- Guides a rising steel pin that tows a shelf, and stops it at the top.
- Datum: the floor plate under the guide; heights from there. Four M5 screws come up from below on a 44 mm circle, at 45 degrees to the fore-and-aft line.
- Pin: 29.94 mm across, with a foot collar 33.94 mm across and 10 mm high. It rests 2 mm up and rises 37 mm, pushed by a spring.
- A 6 mm dowel sticks out of the collar at the front and at the rear, 5 mm above the pin's foot, and levers outside press on the two. The dowels must not take the end blow.
- A lid from height 55 to 65 has a 44 mm hole and gives side support. A 3 mm foam ring seals below it.
- Load: 1,500 N fore or aft at height 90, pin raised.
- Dust and drips from above; 2,000 a year.

A steel pin sliding under side load calls for phosphor bronze, turned from hollow bar. The raised pin bears at the mouth with about 3.5 kN, roughly 18 MPa on the bore above the seal groove.

The bore is 30 mm above and 34 mm below. The step between them is at height 49, just where the collar arrives after 37 mm, so the collar takes the blow. Slots 6.4 mm wide let the dowels travel. They end at 50.2 mm, 3.2 mm above the raised dowels, and let air out from over the collar. Above them the ring is unbroken where the load is greatest.

Outside, the body is 54 mm across, which leaves 2.5 mm of bronze on each side of the M5 threads. A 43.7 mm neck passes into the lid and leans on it. The shoulder stops 2 mm below the lid and squeezes the foam by a third. A groove near the mouth holds an O-ring that wipes the pin.

The part in build123d (millimetres):

```python
"""Pin guide. Takes the towing load; the step in its bore stops the pin by its collar when it springs up."""

from math import cos, radians, sin
from build123d import *

TOP_Z, TOP_T = 295, 5  # top plate of the base
MODULE_Z = TOP_Z + TOP_T
MODULE_H = 60
LID_T = 10
FLOOR_T = 5
FLOOR_Z, LID_Z = MODULE_Z + FLOOR_T, MODULE_Z + MODULE_H
PIN_D = 30
STROKE = 37
PIN_REST = 2  # the levers hold the pins this far off the floor
PIN_FOOT_D = 34
PIN_FOOT_H = 10
STOP_BREAK = 0.2
SEAL_ROOM = 2
GUIDE_D, GUIDE_NECK, NECK_PLAY, GUIDE_PCD, GUIDE_SLOT = 54, 44, 0.3, 44, 6.4
WIPER_GROOVE = (33.4, 2.7)
WIPER_Z = 55.5


def outline(points, radius=0, plane=Plane.XY):
    """A polygon with rounded corners; a third number is that corner's own radius."""
    with BuildSketch() as shape:
        Polygon(*[p[:2] for p in points], align=None)
        for p in points:
            if r := p[2] if len(p) > 2 else radius:
                fillet(shape.vertices().sort_by_distance((*p[:2], 0))[0], r)
    face = shape.face()
    return plane * (face if face.normal_at().Z > 0 else -face)


def turned(points):
    """Half section (radius, z) of a round piece."""
    return outline(points, plane=Plane.XZ)


def ring_of(count, diameter, start=0):
    return [(diameter / 2 * cos(radians(start + k * 360 / count)), diameter / 2 * sin(radians(start + k * 360 / count))) for k in range(count)]


POST_H = LID_Z - FLOOR_Z
GUIDE_H = LID_Z + LID_T - FLOOR_Z
GUIDE_STEP = PIN_REST + PIN_FOOT_H + STROKE
SLOT_END = GUIDE_STEP - 2  # the slots end clear of the dowels, and vent the space over the collar


def guide_bore():
    """From the foot to just above the step."""
    bore, wide = PIN_D / 2, PIN_FOOT_D / 2
    return [(wide + 0.5, 0), (wide, 0.5), (wide, GUIDE_STEP), (bore + STOP_BREAK, GUIDE_STEP), (bore, GUIDE_STEP + STOP_BREAK)]


r, neck, bore, shoulder = GUIDE_D / 2, (GUIDE_NECK - NECK_PLAY) / 2, PIN_D / 2, POST_H - SEAL_ROOM
groove, low, top = WIPER_GROOVE[0] / 2, WIPER_Z, WIPER_Z + WIPER_GROOVE[1]
with BuildPart() as guide:
    revolve(turned([(r, 0), (r, shoulder), (neck, shoulder), (neck, GUIDE_H - 1), (neck - 1, GUIDE_H), (bore + 0.3, GUIDE_H), (bore, GUIDE_H - 0.3), (bore, top), (groove, top), (groove, low), (bore, low), *reversed(guide_bore())]), Axis.Z)
    with BuildSketch(Plane.YZ):
        SlotCenterToCenter(2 * SLOT_END, GUIDE_SLOT, rotation=90)
    extrude(amount=r, both=True, mode=Mode.SUBTRACT)
    with Locations(*[Plane((x, y, 0), z_dir=(0, 0, -1)) for x, y in ring_of(4, GUIDE_PCD, 45)]):
        Hole(5 / 2, 15)  # M5

result = guide.part
```
